This short shaft takes the drive of a robot's last axis from a bevel gear, in oil, to a toothed-belt pulley, in a dry case.

Along the shaft, from the gear's front face:
- bevel gear, 19.98 mm bore with keyway and set screw: 0 to 27 mm
- ball bearing, 20 × 42 × 12: 29 to 41 mm
- lip seal for 20 mm: 43 to 50 mm
- second bearing: 68 to 80 mm
- pulley, 20.04 mm bore with keyway and set screw, pushed on by hand: 82 to 106 mm
- spacer rings fill the gaps beside the bearings

Torque is 10 N m, 25 N m at peak, reversing, at up to 3,000 rpm. The bearings go on from both ends, and the seal has to last without leaking. 1,500 a year.

Bearings arrive from both ends, and spacer rings and set screws already set every position, so shoulders would only be in the way. The shaft is one plain diameter, 20.01 mm, 106 mm long, with 0.5 mm chamfers. That is tight in the bearings and the gear, and still lets the 20.04 mm pulley slide on.

Each end has a keyway 6 mm wide, 3.5 mm deep and 22 mm long. At peak a key carries 25 / 0.01 = 2.5 kN, about 63 MPa on its side in the hub.

The seal's lip would wear a groove in soft steel. The stretch from 35 to 57 mm is therefore induction-hardened, which 42CrMo4 allows without hardening the keyed ends. Plunge grinding leaves no spiral marks that could pump oil past the lip, and the bearing seats are ground the same way.

Before that, the shaft is turned on the centre in one chucking, parted off, faced and keyed. It is ground between centres, which would have nothing to bear in on plain ends, so each end has a 60° centre hole, drilled 2.5 mm and 5.3 mm across its mouth. The first is drilled before turning, the second once the parted end is faced.

The shaft goes in through its seal gear end first, before that end has its key, and the keyway's edges could cut the lip. A thin, smooth sleeve with a tapered nose covers that end until the lip is past.

The model, in build123d:

```python
"""A6 cross shaft."""

import math
from typing import NamedTuple
from build123d import *

LEAD_IN = 0.5


class Seat(NamedTuple):
    """A milled face, bore or slot: its floor lies on the plane, and it is cleared to depth above it."""
    plane: Plane
    d: float
    depth: float
    length: float = 0
    points: tuple = ((0, 0),)
    fit: bool = False


class Key(NamedTuple):
    """A parallel key, with the depths of its ways in shaft and hub."""
    width: float
    height: float
    length: float
    sunk: float
    hub: float


KEY_OF = {20: Key(6, 6, 22, 3.5, 2.8), 24: Key(8, 7, 30, 4, 3.3), 32: Key(10, 8, 30, 5, 3.3),  # DIN 6885-1
          35: Key(10, 6, 22, 3.7, 2.4), 40: Key(12, 6, 22, 3.9, 2.2)}  # DIN 6885-3, the low form, for hollow shafts


def facing(way, x=0, y=0, z=0, turn=0):
    """The plane through a point that looks along an axis, such as "-y"."""
    normal = Vector(*[(axis == way[1]) * (1 if way[0] == "+" else -1) for axis in "xyz"])
    across = Vector(0, 1, 0) if way[1] == "x" else Vector(1, 0, 0)
    return Plane((x, y, z), x_dir=across.rotate(Axis((0, 0, 0), normal), turn), z_dir=normal)


def outline(points):
    """A face through (x, y) or (x, y, corner radius)."""
    with BuildSketch() as face:
        Polygon(*[p[:2] for p in points], align=None)
        for x, y, radius in (p for p in points if len(p) > 2):
            fillet(face.vertices().sort_by_distance((x, y, 0))[0], radius)
    return face.sketch


def slot(d, length=0):
    with BuildSketch() as face:
        SlotCenterToCenter(length, d) if length else Circle(d / 2)
    return face.sketch


def boss(plane, d, height, length=0, mode=Mode.ADD, draft=0):
    """A round or oblong boss that stands on the plane, and narrows by its draft."""
    if not draft:
        return extrude(plane * slot(d, length), height, dir=plane.z_dir, mode=mode)
    top = d - 2 * height * math.tan(math.radians(draft))
    if length:
        return loft([plane * slot(d, length), plane.offset(height) * slot(top, length)], ruled=True, mode=mode)
    return turned([(0, 0), (d / 2, 0), (top / 2, height), (0, height)], plane, mode)


def turned(points, plane=Plane.XY, mode=Mode.ADD):
    """Revolves (radius, height) about the plane's normal."""
    side = Plane(plane.origin, x_dir=plane.x_dir, z_dir=-plane.y_dir)
    return revolve(side * outline(points), Axis(plane.origin, plane.z_dir), mode=mode)


def contour(steps, side):
    """[z, d, z, d, ..., z] as (radius, z), with a lead-in on each edge; a pair for d is a cone, and side is 1 outside and -1 in a bore."""
    zs, points = steps[::2], []
    radii = [(d[0] / 2, d[1] / 2) if isinstance(d, tuple) else (d / 2, d / 2) for d in steps[1::2]]
    for k, (low, high) in enumerate(radii):
        for r, z, other, way in ((low, zs[k], k - 1, 1), (high, zs[k + 1], k + 1, -1)):
            rise = 0 if low != high else side * (r - radii[other][way > 0]) if 0 <= other < len(radii) else math.inf
            points += [(r - side * LEAD_IN, z), (r, z + way * LEAD_IN)][::way] if rise > LEAD_IN else [(r, z + way * (rise > 0))]
    return list(dict.fromkeys(points))


def stepped(outside, inside=None):
    """A turned body along z."""
    turned(contour(outside, 1) + (contour(inside, -1)[::-1] if inside else [(0, outside[-1]), (0, outside[0])]))


def machine(features):
    """Cuts seats and holes. Threads are plain, at the major diameter."""
    for f in features:
        with BuildPart(mode=Mode.PRIVATE) as tool:
            if isinstance(f, Seat):
                boss(Plane.XY, f.d, f.depth + 1, f.length)
            else:
                mouth = [(f.d / 2, -f.thread), (f.m / 2, -f.thread), (f.m / 2, 0.5)] if f.m else [(f.d / 2, 0.5)]
                turned([(0, 0.5), (0, -f.depth - 0.3 * f.d), (f.d / 2, -f.depth), *mouth])
        add([f.plane.location * Pos(*p) * tool.part for p in f.points], mode=Mode.SUBTRACT)


def keyway(d, z):
    key = KEY_OF[d]
    return Seat(facing("+x", d / 2 - key.sunk, 0, z, 90), key.width, key.sunk, key.length - key.width, fit=True)


PULLEY_WIDTH = 24
MITRE_FRONT = 28
A6_BELT_Y, A5_BELT_Y = -110, -136
CROSS_SHAFTS = {"A5": [0, 20.01, PULLEY_WIDTH - A5_BELT_Y - MITRE_FRONT], "A6": [0, 20.01, PULLEY_WIDTH - A6_BELT_Y - MITRE_FRONT]}
CROSS_KEYS = {axis: [keyway(20, 14), keyway(20, steps[-1] - 13)] for axis, steps in CROSS_SHAFTS.items()}
outside = CROSS_SHAFTS["A6"]
inside = None
cuts = CROSS_KEYS["A6"]
CENTRE_HOLE = [(0, 0.5), (0, -5.7), (1.25, -5), (1.25, -2.42), (2.65, 0), (2.65, 0.5)]  # 60 degrees, 2.5 x 5.3, for turning and grinding

with BuildPart() as piece:
    stepped(outside, inside)
    machine(cuts)
    for end in (facing("-z"), facing("+z", z=outside[-1])):
        turned(CENTRE_HOLE, end, Mode.SUBTRACT)

result = piece.part
```
